Each corner of a driverless car has a safety radar that looks level and 35° outward from the car's length. Design its mount, one piece for all four corners, 240 a year.

It stands on the flat top of a crosswise beam 40 mm wide, which has two M6 nuts 34 mm apart along its middle. From the outer nut's mouth, the centre of the radar's back lies 60 mm up and about 27 mm ahead in the direction of view. The radar is 70 mm wide, 50 mm high and 18 mm deep, weighs 110 g, and has two M4 threads in its back, 50 mm apart on its level centre line. Cobbles shake it with some 5 g, and its aim must not wander. Spray reaches it.

The aim has to come from the part, because nobody should set 35° with a protractor. The foot therefore has three 7 mm holes: one on the centre line for the outer nut, and one on each side, 34 mm away and turned by 35°. Which side hole is used decides whether the radar looks left or right, so a single piece fits every corner.

It is an angle, laser-cut and folded once from 3 mm 5052, which stands spray without a coating. The 80 mm width leaves 5 mm beside the radar and about 9 mm of metal outside the side holes. The upright ends level with the radar's top at 85 mm. At 5 g the radar pulls with 5.4 N, 60 mm up: 324 N mm on a section of 120 mm³, or under 3 N/mm². The plate is thick for stiffness.

The model, in FreeCAD:

```python
"""Corner bracket. Two of its three holes toe it out, to the left or to the right."""

import math
import FreeCAD as App
import Part
from FreeCAD import Vector

THIN = 3
RADAR = (70, 50, 18)
RADAR_Z = 60
RADAR_SCREWS_Y = 25
CORNER_TOE, CORNER_REACH, CORNER_SCREWS_Y = 35, 25, (196, 230)  # a corner radar's field runs from 15 degrees inward to 85 outward, across the track of its tyre
SIDES = (-1, 1)


def polar(length, angle):
    return length * math.cos(math.radians(angle)), length * math.sin(math.radians(angle))


width = RADAR[0] + 10
back = -32
top = RADAR_Z + RADAR[1] / 2
front = CORNER_REACH + THIN / 2
radius = 4  # inside the bend
bend_x, bend_z = front - THIN - radius, THIN + radius


def point(x, z):
    return Vector(x, -width / 2, z)


def bend(r):
    """Quarter circle from the foot to the upright."""
    middle = point(bend_x + r * math.sqrt(0.5), bend_z - r * math.sqrt(0.5))
    return Part.Arc(point(bend_x, bend_z - r), middle, point(bend_x + r, bend_z)).toShape()


profile = Part.Wire([
    Part.makeLine(point(back, 0), point(bend_x, 0)),
    bend(radius + THIN),
    Part.makeLine(point(front, bend_z), point(front, top)),
    Part.makeLine(point(front, top), point(front - THIN, top)),
    Part.makeLine(point(front - THIN, top), point(front - THIN, bend_z)),
    bend(radius),
    Part.makeLine(point(bend_x, THIN), point(back, THIN)),
    Part.makeLine(point(back, THIN), point(back, 0)),
])
sheet = Part.Face(profile).extrude(Vector(0, width, 0))

inner, outer = CORNER_SCREWS_Y
holes = [(0, 0), *[polar(outer - inner, s * (90 + CORNER_TOE)) for s in SIDES]]

drills = [Part.makeCylinder(7 / 2, THIN + 2, Vector(x, y, -1)) for x, y in holes]
drills += [
    Part.makeCylinder(4.5 / 2, THIN + 2, Vector(front - THIN - 1, s * RADAR_SCREWS_Y, RADAR_Z), Vector(1, 0, 0))
    for s in SIDES
]

result = sheet.cut(drills)
Part.show(result)
```
